- Closes the right side of a fan case that is latched down on a HEPA filter. Datum: centre of the case's underside, x to the right, z up.
- Cover (top, front and rear in one): inner faces at z = 99 and y = ±189. Its 4.2 mm holes at x = 182 are at z = 12 and 78 in front and rear, and at y = 0, ±115 and ±170 in the top. Its inward ledges at z = 0 stop 1.1 mm short of the corner diagonals, for sealant.
- Filter gasket: presses up from x = 170 to 182 with 845 / (4 × 352) = 0.6 N/mm. No air may pass it.
- The fan enters from below through a 340 mm square opening.
- Two latches outside, y = ±132: 4.2 mm holes at z = 35 and 63, at most 422 N down each.
- Cable clip inside: 4.2 mm hole at y = -40, z = 54.
- Wiped with 70% isopropanol; no flaking coating.
- At most 0.5 kg; 2,000 a year.

The gasket decides the bottom edge. The wall turns inward there as a flat ledge 20 mm wide, which covers the gasket's whole width and ends exactly at the 340 mm opening. Its ends are mitred on the diagonals, so the joint to the cover's ledges is an even slit that sealant can fill.

The panel is bare stainless steel 304, because a coating could chip. It is laser cut and folded, which needs no tool of its own at 2,000 a year. At 1 mm it weighs about 52,000 mm² × 1 mm × 7.9 g/cm³ = 0.41 kg; 1.5 mm would give 0.62 kg, over the limit. The gasket acts 13.5 mm from the wall's middle, so the ledge sees 6 × 0.6 × 13.5 / 1² = 49 MPa.

Three 16 mm flanges, at top, front and rear, lap inside the cover. Rivet holes of 4.2 mm run along their middle. The side flanges stop 2 mm short of the panel's top and bottom, where the other folds begin, which leaves corner reliefs for bending; these are sealed afterwards.

CAD program (FreeCAD, mm):

```python
"""Right end. Here x = 0 is the wall's outer face, which is x = 190 from the brief's datum; y and z are the same."""

from math import sqrt

import FreeCAD as App
import Part
from FreeCAD import Vector

SIDE = 380
CASE_H = 100
HALF = SIDE / 2
SHEET = 1
BEND = 2 * SHEET
LAP = 16
LEDGE = 20
RIVET_HOLE = 4.2
RIVET_EDGE = 8
TOP_RIVETS = (-170, -115, 0, 115, 170)
CASE_RIVETS = (12, 78)
CLIP_Y, CLIP_Z = -40, 54
LATCH_Y = 132
PIVOT_Z = 23
BASE_RIVETS = (12, 40)
BOTH = (1, -1)


def bent(a, b, c, d, t=SHEET):
    """Channel section of even thickness whose outside runs through the corners."""
    back, up = (a - b).normalize(), (c - b).normalize()
    low = b + (back + up) * BEND
    high = c + (back - up) * BEND
    edges = [Part.LineSegment(a, a + up * t), Part.LineSegment(d, d - up * t)]
    for inset in (0, t):
        r = BEND - inset
        mid = r * sqrt(0.5)
        edges += [
            Part.LineSegment(a + up * inset, low - up * r),
            Part.Arc(low - up * r, low - (back + up) * mid, low - back * r),
            Part.LineSegment(low - back * r, high - back * r),
            Part.Arc(high - back * r, high + (up - back) * mid, high + up * r),
            Part.LineSegment(high + up * r, d - up * inset),
        ]
    return Part.Face(Part.Wire(Part.sortEdges([e.toShape() for e in edges])[0]))


LATCH_HOLES = [(s * LATCH_Y, PIVOT_Z + z) for s in BOTH for z in BASE_RIVETS]
height = CASE_H - SHEET
holes = LATCH_HOLES + [(CLIP_Y, CLIP_Z)]

outer, flat = HALF - SHEET, HALF - SHEET - BEND

# web with the ledge and the top flange
panel = bent(
    Vector(-LEDGE, -flat, 0),
    Vector(0, -flat, 0),
    Vector(0, -flat, height),
    Vector(-LAP, -flat, height),
).extrude(Vector(0, 2 * flat, 0))

# mitred ends of the ledge
mitres = []
for s in BOTH:
    corners = [(-LEDGE, s * (HALF - LEDGE)), (0, s * HALF), (-LEDGE, s * HALF)]
    outline = Part.makePolygon([Vector(x, y, -SHEET) for x, y in corners + corners[:1]])
    mitres.append(Part.Face(outline).extrude(Vector(0, 0, 2 * SHEET)))
panel = panel.cut(mitres)

# side flanges
sides = bent(
    Vector(-LAP, -outer, BEND),
    Vector(0, -outer, BEND),
    Vector(0, outer, BEND),
    Vector(-LAP, outer, BEND),
).extrude(Vector(0, 0, height - 2 * BEND))
panel = panel.fuse(sides).removeSplitter()

# rivet holes
r = RIVET_HOLE / 2
drills = [
    Part.makeCylinder(r, SIDE, Vector(-RIVET_EDGE, -HALF, z), Vector(0, 1, 0))
    for z in CASE_RIVETS
]
drills += [
    Part.makeCylinder(r, 2 * BEND, Vector(-BEND, y, z), Vector(1, 0, 0))
    for y, z in holes
]
drills += [
    Part.makeCylinder(r, 2 * BEND, Vector(-RIVET_EDGE, y, height - BEND))
    for y in TOP_RIVETS
]

result = panel.cut(drills)
Part.show(result)
```
